Design the shaft of a stepper motor that holds 1.66 N m. Positions run from the mounting face, positive outward.

- Coupling end: 8 h7, tip at +24 mm, with a flat 7.5 mm across and 20 mm long. It takes 63 N across the tip.
- Two ball bearings, 10 mm bore and 8 mm wide, inner faces at −10.3 and −72.3 mm; they are pressed on and must set the end play themselves.
- Two sets of toothed iron cores, bore 13 H7, at −13.3 to −40.3 and −42.3 to −69.3 mm. They are pressed on, one set from each end, and need a positive stop.
- Each set has a north and a south core, both touching the shaft, which must not carry flux between them.
- The bores in the end caps are 11 mm; the rear end stays short of −85 mm.
- Quantity: 20,000 a year.

Magnetic steel would join the north cores to the south ones, so the bar is stainless 303, which also cuts freely. It is turned from both ends, milled for the flat and ground on its seats.

A 15.5 mm collar fills the 2 mm between the sets and stops both. On each side the seat is 13.03 mm, always tight in an H7 bore, with 15° lead-ins so that the cores start straight. The seat's ends are also the bearings' shoulders, 62 mm apart, so the cores' length cannot alter the end play. The journals are 10.005 mm.

Each ground seat ends in a run-out for the wheel, 1.1 mm wide and 0.15 mm deep. The one at the 8 mm end is the weakest place: 7.69 mm across and 25.3 mm from the load, it sees 36 MPa in bending. The shaft ends at −81.3 mm, 1 mm past the rear bearing.

The model, in CadQuery:

```python
"""Shaft."""

import math
import cadquery as cq

FRONT_L = 11
STACK_FRONT = -FRONT_L
SPIGOT_H = 1.5
SHEET_T = 0.5
CORE_SHEETS = 25
CORE_L = CORE_SHEETS * SHEET_T
MAGNET_T = 2
SET_GAP = 2
SET_L = 2 * CORE_L + MAGNET_T
ROTOR_L = 2 * SET_L + SET_GAP
ROTOR_END_GAP = 0.8  # to the front spigot; the rear one is 1.2 away, for the stator's tolerance and the wave washer's travel
ROTOR_REAR = STACK_FRONT - SPIGOT_H - ROTOR_END_GAP - ROTOR_L
SHOULDER_GAP = 3  # from the cores to the shaft's shoulders, on which the bearings stop
BEARING_W = 8
REAR_BEARING, FRONT_BEARING = ROTOR_REAR - SHOULDER_GAP, ROTOR_REAR + ROTOR_L + SHOULDER_GAP  # their inner faces
SHAFT_D, SHAFT_OUT = 7.99, 24  # 8 h7
FLAT_ACROSS = 7.5
FLAT_L = 20
JOURNAL_D, CORE_SEAT_D = 10.005, 13.03  # 10 k5 for the bearings; 13 r6, on which the cores' H7 bores are pressed
SEAT_LEAD_IN, SEAT_LEAD_ANGLE = 0.3, 15  # a side, at both ends of the cores' seat
COLLAR_D, COLLAR_REAR = 15.5, ROTOR_REAR + SET_L  # the inner cores stop on it, and the outer ones on their magnets
SHAFT_REAR, SHAFT_STEP = REAR_BEARING - BEARING_W - 1, FRONT_BEARING + BEARING_W + 1
SHAFT_CHAMFER = 0.5
RELIEF_W, RELIEF_H = 1.1, 0.15
CENTRE_D = 2  # centre holes for turning and grinding


def tan(angle):
    return math.tan(math.radians(angle))


seat, lead_l = CORE_SEAT_D / 2, SEAT_LEAD_IN / tan(SEAT_LEAD_ANGLE)
journal = (
    cq.Workplane("XY", origin=(0, 0, SHAFT_REAR))
    .circle(JOURNAL_D / 2)
    .extrude(SHAFT_STEP - SHAFT_REAR)
    .edges("%CIRCLE")
    .chamfer(SHAFT_CHAMFER)
)
output = (
    cq.Workplane("XY", origin=(0, 0, SHAFT_STEP))
    .circle(SHAFT_D / 2)
    .extrude(SHAFT_OUT - SHAFT_STEP)
    .edges(">Z")
    .chamfer(SHAFT_CHAMFER)
)
# the cores' seat with its lead-ins, from one bearing's shoulder to the other's
core_seat = (
    cq.Workplane("XZ")
    .polyline([
        (0, REAR_BEARING), (seat - SEAT_LEAD_IN, REAR_BEARING), (seat, REAR_BEARING + lead_l), (seat, FRONT_BEARING - lead_l),
        (seat - SEAT_LEAD_IN, FRONT_BEARING), (0, FRONT_BEARING),
    ])
    .close()
    .revolve(360, (0, 0), (0, 1))
)
collar = cq.Workplane("XY", origin=(0, 0, COLLAR_REAR)).circle(COLLAR_D / 2).extrude(SET_GAP)
shaft = journal.union(output).union(core_seat).union(collar)

# run-outs for the grinding wheel
for d, z in ((JOURNAL_D, REAR_BEARING - RELIEF_W), (CORE_SEAT_D, COLLAR_REAR - RELIEF_W), (CORE_SEAT_D, COLLAR_REAR + SET_GAP), (JOURNAL_D, FRONT_BEARING), (SHAFT_D, SHAFT_STEP)):
    shaft = shaft.cut(
        cq.Workplane("XZ")
        .moveTo(d / 2 - RELIEF_H, z)
        .rect(2 * RELIEF_H, RELIEF_W, centered=False)
        .revolve(360, (0, 0), (0, 1))
    )

centre_depth = CENTRE_D / 2 / tan(30)
for z, tip in ((SHAFT_OUT, SHAFT_OUT - centre_depth), (SHAFT_REAR, SHAFT_REAR + centre_depth)):
    shaft = shaft.cut(
        cq.Workplane("XZ")
        .polyline([(0, z), (CENTRE_D / 2, z), (0, tip)])
        .close()
        .revolve(360, (0, 0), (0, 1))
    )

flat = (
    cq.Workplane("XY", origin=(0, FLAT_ACROSS - SHAFT_D / 2, SHAFT_OUT - FLAT_L))
    .box(SHAFT_D, SHAFT_D, FLAT_L, centered=(True, False, False))
)
result = shaft.cut(flat)
```
